Operators work a cleaning robot from a removable panel in the back of its tower. The opening in the rear shell is 261.4 mm wide at z 321.3 above the floor and 205.4 at z 650.7, with 8.7 mm corners. Around it the shell curves in plan from y 270 on the centre line to y 192 at 186 mm to each side at z 100, and from y 257 to y 194 at 153 mm at z 780.

The panel carries a key switch, a start button, a charging socket and a range sensor on the centre line at z 570, 515, 460 and 400. Each has a 22 mm threaded bush and a nut. A hose must reach the tank's drain at z 351, about 48 mm inside. M4 threads in the frame lie 90 mm to each side at z 336 and 636. Yearly need: 300.

The panel has to continue the shell's double slope and curve without a step, so it is vacuum formed from 3 mm ABS to the same surface, then drilled, routed and painted. It is 260 mm wide at its foot and 204 at its top, with 8 mm corners. That leaves an even gap of 0.7 mm in the opening.

The four units sit in 22.3 mm holes, and their nuts clamp straight on the 3 mm wall, so no bracket is needed behind them. Below them a 24 mm hole lets the drain hose through with the panel in place. Four screw holes of 5.5 mm for M4 give 0.75 mm of float each way, enough to centre the panel before it is tightened.

The model, in CadQuery:

```python
"""Rear panel."""

import math
import cadquery as cq

WALL = 3  # formed ABS
COVER_HOLE = 5.5  # for M4: a cover floats 0.75 each way on its tabs until its seams are even
SEAM_Y = 20
REAR_ROWS = {100: [(268, SEAM_Y, 93), (254, 76, 110), (186, 192, 137), (0, 270, 180)],
             780: [(216, SEAM_Y, 93), (208, 91, 103), (153, 194, 135), (0, 257, 180)]}
REAR_PANEL = [(130, 322), (102, 650)]
PANEL_CORNER = 8
REAR_EYE_Z = 400
PANEL_BUSH = 22  # thread of the panel switches
SWITCH_Z = (570, 515, 460)
MID_Z = 305
PLATE_T = 3
MID_TOP = MID_Z + PLATE_T
TANK_Z = MID_TOP + WALL
DRAIN_Z = 40
NUT_ROOM = 24


def way(heading):
    return cq.Vector(math.cos(math.radians(heading)), math.sin(math.radians(heading)), 0)


def both(points):
    """Half an outline and its mirror image."""
    return [*points, *[(-x, y) for x, y in points[::-1]]]


def holes(plane, points, d, depth=12):
    """Cutters for holes under those screws."""
    return cq.Workplane(plane).workplane(offset=1).pushPoints(points).circle(d / 2).extrude(-(depth + 1))


def plan_poles(keys, z, inset=0):
    """The poles of the curves through half a plan and its mirror image."""
    half = [(cq.Vector(x, y, z) + way(a + 90) * inset, a) for x, y, a in keys]
    run = half + [(cq.Vector(-p.x, p.y, z), 360 - a) for p, a in half[-2::-1]]
    poles = []
    for (p, a), (q, b) in zip(run, run[1:]):
        pull = (q - p).Length / 3 / math.cos(math.radians(b - a) / 4) ** 2
        poles.append([p, p + way(a) * pull, q - way(b) * pull, q])
    return poles


def closed(curves, past):
    """Runs both ends on by past, and joins them."""
    start, end = curves[0].positionAt(0), curves[-1].positionAt(1)
    corners = [end, end + curves[-1].tangentAt(1) * past, start - curves[0].tangentAt(0) * past, start]
    return cq.Wire.assembleEdges([*curves, *(cq.Edge.makeLine(p, q) for p, q in zip(corners, corners[1:]))])


def rear_body(inset, past=25):
    plans = [[cq.Edge.makeBezier(poles) for poles in plan_poles(keys, z, inset)] for z, keys in REAR_ROWS.items()]
    return cq.Solid.makeLoft([closed(curves, past) for curves in plans], True)


# the skin is straight along its middle
(LOW, LOW_Y), (HIGH, HIGH_Y) = [(z, keys[-1][1]) for z, keys in REAR_ROWS.items()]
MIDDLE = cq.Plane(origin=(0, LOW_Y, LOW), xDir=(-1, 0, 0), normal=(0, HIGH - LOW, LOW_Y - HIGH_Y))


def on_middle(heights):
    """Those heights as points of the middle's plane."""
    stretch = math.hypot(HIGH - LOW, LOW_Y - HIGH_Y) / (HIGH - LOW)
    return [(0, (z - LOW) * stretch) for z in heights]


def on_skin(x, z):
    """The plane of a screw on the skin, right of the middle."""
    last = len(REAR_ROWS[LOW]) - 2  # the curve that ends at the middle
    low, high = [plan_poles(keys, row)[last] for row, keys in REAR_ROWS.items()]
    share = (z - LOW) / (HIGH - LOW)
    level = cq.Edge.makeBezier([p + (q - p) * share for p, q in zip(low, high)])

    # x falls steadily along the curve
    start, end = 0.0, 1.0
    for _ in range(50):
        t = (start + end) / 2
        if level.positionAt(t, mode="parameter").x > x:
            start = t
        else:
            end = t

    foot, head = [cq.Edge.makeBezier(poles).positionAt(t, mode="parameter") for poles in (low, high)]
    along = level.tangentAt(t, mode="parameter")
    return cq.Plane(origin=level.positionAt(t, mode="parameter"), xDir=along, normal=along.cross(head - foot))


panel = (
    cq.Workplane("XZ")  # x and z as seen from the front
    .polyline(both(REAR_PANEL))
    .close()
    .extrude(-400)
    .edges("|Y")
    .fillet(PANEL_CORNER)
    .intersect(cq.Workplane(obj=rear_body(0)))
    .cut(cq.Workplane(obj=rear_body(WALL)))
    .cut(holes(MIDDLE, on_middle([*SWITCH_Z, REAR_EYE_Z]), PANEL_BUSH + 0.3))
    .cut(holes(MIDDLE, on_middle([TANK_Z + DRAIN_Z]), NUT_ROOM))  # a hose reaches the tank's drain
)

for z in (336, 636):
    screw = holes(on_skin(90, z), [(0, 0)], COVER_HOLE)
    panel = panel.cut(screw).cut(screw.mirror("YZ"))

result = panel
```
